- The output face of a six-axis robot. Tools are changed often.
- Tool side, the datum: ISO 9409-1-50-4-M6, that is 63 mm outside, a 31.5 H7 pilot, four M6 on a 50 mm circle and a 6 mm pin. Air leaves opposite the pin on the same circle. An M14×1 socket with a 16 mm hexagon sits in the middle.
- Robot side, 18 mm behind: a reducer output 54 mm in diameter, with eight M5 threads on a 44 mm circle and a 5 mm locating pin at 21 mm radius, midway between two threads. Seen from the tool, this pin stands 90° clockwise from the tool's pin. The reducer's fixed case starts at 23 mm.
- Round it, from 5 mm back, stands a fixed collar. Two seals press on the flange at 8.8 and 18.2 mm, with 6 bar air between them at 13.5 mm.
- A 6 mm gauge pin marks zero at the collar's front, 67.5° clockwise from the tool's pin.
- Load: 20 kg; 73 N m peak; up to 610°/s.
- 150 a year.

The rim is a seal track and the face takes endless tool changes, so the flange is C45, turned, ground and hard-chromed. It is 22 mm thick. Its back has a 4 mm deep pilot round the reducer's output and stops 1 mm short of the fixed case.

Eight M5 screws hold it from the front, with sunk heads. By friction they carry about 8 × 6 kN × 0.15 × 0.022 m = 158 N m, twice the peak. They are turned by 22.5° against the tool's threads, which leaves nearly 2 mm of metal between the holes.

Air enters the rim through a 2.5 mm hole at 13.5 mm and meets a 3 mm hole from the face, which ends in an O-ring seat. The zero notch is 6.5 mm deep and ends before the first seal's track. A 20° lead-in at the back lets the flange slide into both seals. On the way the front seal crosses the air hole in the rim. A sharp edge there can cut it, so the hole's mouth has a 0.5 mm radius, polished after chroming.

The socket sits 9 mm deep, so its hexagon ends level with the pilot's floor.

The part in build123d (millimetres):

```python
"""Tool flange."""

import math
from collections import namedtuple
from build123d import *

FLANGE_X = 100
STOCK = 3  # the cuts of the notch and of the rim's air hole start so far outside
LEAD_IN = 0.5  # chamfer of seats and spigots
BREAK_RUNOUT = 0.5
RING_LEAD_IN, RING_LEAD_ANGLE = 2, 30  # length and slope of the ramp in a seat that an O-ring enters
DOWEL_PRESS = 0.015
GAUGE_D = 6  # at the zero of each axis a gauge pin enters a hole or notch in both links
FLANGE_D, FLANGE_T, FLANGE_CIRCLE, FLANGE_PILOT = 63, 22, 50, 31.5  # ISO 9409-1-50-4-M6
FLANGE_SOCKET, FLANGE_SOCKET_DEPTH = 14, 9  # thread and seat of the tool's M8 socket, under the pilot
AIR_D, AIR_ANGLE, AIR_X, PORT_SEAL = 3, 202.5, 86.5, (7, 1.2)  # rotary air feed through J6
AIR_MOUTH_R = 0.5  # of the air hole in the rim, polished after chroming: the front seal slides over it
Motor = namedtuple("Motor", "side circle screw pilot pilot_h flange length encoder shaft shaft_l key key_top bore", defaults=(0,))
WRIST_MOTOR = Motor(60, 70, 4, 50, 2.5, 6, 120, 24, 14, 26, 5, 9)
J6_MOTOR = WRIST_MOTOR._replace(shaft=16, key_top=10, bore=7)  # the tool's wires pass through it
Reducer = namedtuple("Reducer", "d flange circle count screw pilot back nose out_d out_z out_circle out_count out_screw bore in_d in_z in_circle dowel_r sunk", defaults=(0,))
J1_REDUCER = Reducer(250, 24, 230, 12, 10, 199, 18, 199, 176, 48, 132, 8, 12, 52, 88, -34, 70, 76)
J2_REDUCER = Reducer(208, 22, 190, 16, 8, 160, 20, 172, 150, 52, 116, 12, 10, 30, 36, -29, 0, 62)
J3_REDUCER = Reducer(165, 16, 152, 12, 6, 135, 18, 138, 112, 36, 76, 12, 8, 34, 56, -20, 46, 48)
J5_REDUCER = Reducer(93, 10, 82, 8, 5, 0, 0, 72, 54, 28, 30, 6, 6, 0, 14, -16, 0, 21, sunk=5)
J6_REDUCER = J5_REDUCER._replace(pilot=J6_MOTOR.pilot, back=5, out_circle=44, out_count=8, out_screw=5, bore=20, in_d=30, in_z=-8, sunk=0)  # one bore centres it and its motor
CYCLOIDAL = (J1_REDUCER, J2_REDUCER, J3_REDUCER)
ARM_DOWEL, WRIST_DOWEL = (8, 16), (5, 10)  # a diamond pin clocks each link on its reducer, and leaves the centring to the pilot
WRIST_RECESS = 4
G18, G38 = 9.73, 16.66  # G1/8 and G3/8
PITCH = {3: 0.5, 4: 0.7, 5: 0.8, 6: 1, 8: 1.25, 10: 1.5, 12: 1.75, 14: 1, 16: 2, 25: 1.5, 32: 1.5, G18: 0.907, G38: 1.337}
CLEAR = {3: 3.4, 4: 4.5, 5: 5.5, 6: 6.6, 8: 9, 10: 11, 12: 13.5, 16: 18}
X, Y, Z, ORIGIN = Vector(1, 0, 0), Vector(0, 1, 0), Vector(0, 0, 1), Vector(0, 0, 0)
ADD = Mode.ADD
CUT = Mode.SUBTRACT
Pocket = namedtuple("Pocket", "name floor outline height cored island fit ramp", defaults=(None, None, False, False))  # milled from its floor upward; fit: H7; ramp: for an O-ring
Holes = namedtuple("Holes", "name points way d depth kind through", defaults=("drill", False))  # kind: drill (140 degree point), twist (118), flat, sink, ream or tap
Undercut = namedtuple("Undercut", "name floor bore d width")  # the back of an inner flange, faced through its bore
Break = namedtuple("Break", "name floor edge size")  # a chamfer along a line or arc on the face "floor", with the metal on its left
Turned = namedtuple("Turned", "outside inside grooves taper bell", defaults=((), 0, 0))


def plane(origin, way, x=None):
    way = Vector(way)
    return Plane(origin=Vector(origin), x_dir=x or (Y if abs(way.X) > 0.9 and abs(way.Y) < 1e-9 else X - way * way.X), z_dir=way)


def polar(r, angle):
    return r * math.cos(math.radians(angle)), r * math.sin(math.radians(angle))


def spots(on, points):
    return [on.from_local_coords((*p, 0)) for p in points]


def ring(centre, way, circle, count, start=0):
    return spots(plane(centre, way), [polar(circle / 2, start + 360 * k / count) for k in range(count)])


def circle(d, at=(0, 0)):
    with BuildSketch() as sketch, Locations(at):
        Circle(d / 2)
    return sketch.face()


def oblong(w, h, r=0, at=(0, 0)):
    with BuildSketch() as sketch, Locations(at):
        if 2 * r >= min(w, h):
            SlotOverall(max(w, h), min(w, h), rotation=90 * (h > w))
        elif r:
            RectangleRounded(w, h, r)
        else:
            Rectangle(w, h)
    return sketch.face()


def outline(points):
    """A polygon of (x, y) or (x, y, corner radius)."""
    if sum(a[0] * b[1] - a[1] * b[0] for a, b in zip(points, [*points[1:], points[0]])) < 0:
        points = points[::-1]
    with BuildSketch() as sketch:
        Polygon(*[p[:2] for p in points], align=None)
        for x, y, r in (p for p in points if len(p) == 3):
            fillet(sketch.vertices().sort_by_distance((x, y, 0))[0], r)
    return sketch.face()


def prism(on, sketch, height, mode=ADD, taper=0):
    if taper:
        face = on * sketch
        way = on.z_dir * height
        add(Solid.extrude_taper(face if face.normal_at().dot(way) > 0 else -face, way, taper), mode=mode)
    else:
        extrude(on * sketch, amount=height, dir=on.z_dir, mode=mode)


def rod(origin, way, d, length, mode=ADD):
    add(Solid.make_cylinder(d / 2, length, plane(origin, way)), mode=mode)


def spun(points, origin=ORIGIN, way=Z, mode=ADD):
    """Revolves the section (radius, height[, corner radius]) about an axis."""
    revolve(plane(origin, way).location * (Plane.XZ * outline(points)), Axis(origin, way), mode=mode)


def seat(name, centre, way, d, height, cored=0, island=0, fit=False, ramp=False):
    return Pocket(name, plane(centre, way), circle(d), height, circle(cored) if cored else None, circle(island) if island else None, fit, ramp)


def mouth(cut):
    """Length of a seat's lead-in, and its angle to the axis."""
    return (RING_LEAD_IN, RING_LEAD_ANGLE) if cut.ramp else (LEAD_IN, 45)


def notch(name, root, outward, way, depth):
    """A zero notch, open outward from its root in the face that looks this way."""
    return Pocket(name, plane(root - way * depth, way, outward), oblong(24, GAUGE_D, GAUGE_D, (12, 0)), depth + STOCK)


def dowel_of(unit):
    return ARM_DOWEL if unit in CYCLOIDAL else WRIST_DOWEL


def dowel_seat(name, unit, centre, way, fit=-DOWEL_PRESS, through=False):
    d, length = dowel_of(unit)
    return Holes(name, ring(centre, way, 2 * unit.dowel_r, 1), way, d + fit, through or length / 2, "ream", bool(through))


def drill_size(holes):
    if holes.kind == "ream":
        return round(holes.d - 0.3, 1)
    return round((holes.d - (PITCH[holes.d] if holes.kind == "tap" else 0)) * 20) / 20


def sink_d(holes):
    return round(2.07 * holes.d, 1)


def drilled_depth(holes):
    """To the end of the full diameter: a blind tap or reamer needs room under it."""
    return holes.depth + (0 if holes.through else {"tap": 3 * PITCH.get(holes.d, 0), "ream": 2}.get(holes.kind, 0))


def machine(cuts):
    """Takes pockets, seats, holes and chamfers out of the part that is being built."""
    for cut in cuts:
        if isinstance(cut, Undercut):
            prism(cut.floor, circle(cut.d), -cut.width, CUT)
            continue
        if isinstance(cut, Break):
            edge, depth = cut.floor * cut.edge, cut.size + BREAK_RUNOUT
            vee = Plane(edge @ 0, (edge % 0).cross(cut.floor.z_dir), -(edge % 0)) * outline([(BREAK_RUNOUT + k * 2 * depth, depth if k else -depth) for k in (-1, 0, 1)])
            add(Solid.extrude(vee, edge @ 1 - edge @ 0) if edge.geom_type == GeomType.LINE else
                Solid.revolve(vee, round(math.degrees(edge.length / edge.radius)), Axis(edge.arc_center, cut.floor.z_dir)), mode=CUT)
            continue
        if isinstance(cut, Pocket):
            prism(cut.floor, Face(cut.outline.outer_wire(), [cut.island.outer_wire()]) if cut.island else cut.outline, cut.height, CUT)
            if cut.fit and not cut.island:
                r, (length, angle) = cut.outline.edge().radius, mouth(cut)
                add(Solid.make_cone(r, r + length * math.tan(math.radians(angle)), length, cut.floor.offset(cut.height - length)), mode=CUT)
            continue
        r, deep = drill_size(cut) / 2, drilled_depth(cut)
        section = [(0, 0), (cut.d / 2, 0), (cut.d / 2, -cut.depth)]
        if cut.kind == "sink":  # ISO 10642
            section = [(0, 1), (sink_d(cut) / 2 + 1, 1), (r, r - sink_d(cut) / 2), (r, -cut.depth)]
        if cut.through or cut.kind == "flat":
            section += [(0, -cut.depth)]
        else:
            section = (section + [(r, -cut.depth)] if cut.kind in ("tap", "ream") else section[:2]) + [(r, -deep), (0, -deep - r * math.tan(math.radians(31 if cut.kind == "twist" else 20)))]
        hole = Solid.revolve(Plane.XZ * outline(section), 360, Axis.Z)
        add([plane(p, cut.way).location * hole for p in cut.points], mode=CUT)


def table(*cuts):
    return {cut.name: cut for cut in cuts}


def stepped(steps, side):
    """(radius, z) along the outside (side 1) or the bore (side -1) of a turned piece, with a lead-in at each edge."""
    points, z, last, edge = [], 0, None, 0.5
    for k, (d, end) in enumerate(steps):
        r, after = d / 2, steps[k + 1][0] / 2 if k + 1 < len(steps) else None
        points += [(r - side * edge, z), (r, z + edge)] if last is None or side * (r - last) > edge else [(r, z + (abs(r - last) < 0.1))]
        points += [(r, end - edge), (r - side * edge, end)] if after is None or side * (r - after) > edge else [(r, end)]
        z, last = end, r
    return points


def profile(piece):
    """The outside and the bore, with the 20 degree lead-in of DIN 3760 and the bell mouth."""
    outside, inside = stepped(piece.outside, 1), stepped(piece.inside, -1)
    if piece.taper:
        r, top = outside[-2][0], outside[-1][1]
        outside[-2:] = [(r, top - round(piece.taper / math.tan(math.radians(20)), 1)), (r - piece.taper, top)]
    if piece.bell:
        inside[:2] = [(inside[1][0] + piece.bell, 0), (inside[1][0], piece.bell)]
    return outside, inside


def turn(piece):
    outside, inside = profile(piece)
    if piece.bell:
        inside[:2] = [(inside[1][0], 0, piece.bell)]
    spun(outside + inside[::-1])
    for z, width, d in piece.grooves:
        rod(Z * (z - width / 2), Z, d, width, CUT)


FLANGE_AIR_Z = FLANGE_X - AIR_X
AIR_RADIAL = Vector(*polar(1, AIR_ANGLE))
FLANGE = Turned([(FLANGE_D, FLANGE_T)], [(FLANGE_PILOT, 6), (27, FLANGE_SOCKET_DEPTH), (FLANGE_SOCKET - 2, FLANGE_T)], taper=0.8)  # from the tool's face; its ground and hard-chromed rim runs in the seals
FLANGE_SCREWS = ring(ORIGIN, -Z, J6_REDUCER.out_circle, J6_REDUCER.out_count, 22.5)
FLANGE_ZERO = Vector(-AIR_RADIAL.X, AIR_RADIAL.Y)
FLANGE_CUTS = table(
    Holes("screw heads", FLANGE_SCREWS, -Z, 9.5, 7, "flat"),
    Holes("screws", [p + Z * 7 for p in FLANGE_SCREWS], -Z, CLEAR[5], FLANGE_T - 7, through=True),
    Holes("tool screws", ring(ORIGIN, -Z, FLANGE_CIRCLE, 4, 45), -Z, 6, 12, "tap"),
    Holes("dowel", [-Y * (FLANGE_CIRCLE / 2)], -Z, 6, 7, "ream"),
    Holes("socket", [Z * FLANGE_SOCKET_DEPTH], -Z, FLANGE_SOCKET, FLANGE_T - FLANGE_SOCKET_DEPTH, "tap", True),
    Holes("O-ring", [Y * (FLANGE_CIRCLE / 2)], -Z, *PORT_SEAL, "flat"),
    Holes("air outlet", [Y * (FLANGE_CIRCLE / 2)], -Z, AIR_D, FLANGE_AIR_Z + 1),
    notch("J6 zero", FLANGE_ZERO * (FLANGE_D / 2 - 3), FLANGE_ZERO, -Z, 6.5),
    seat("J6 output pilot", Z * (FLANGE_T - WRIST_RECESS), Z, J6_REDUCER.out_d, WRIST_RECESS, FLANGE_SOCKET - 2, fit=True),
    dowel_seat("J6 dowel", J6_REDUCER, Z * (FLANGE_T - WRIST_RECESS), Z),
    Holes("air from the groove", [Vector(0, FLANGE_D / 2 + STOCK, FLANGE_AIR_Z)], Y, AIR_D - 0.5, 7 + STOCK))
piece = FLANGE
cuts = FLANGE_CUTS

with BuildPart() as part:
    turn(piece)
    machine(cuts.values() if cuts else ())
    fillet(part.edges().sort_by(Axis.Y)[-1], AIR_MOUTH_R)  # the air hole's mouth lies farthest out on +y

result = part.part
```
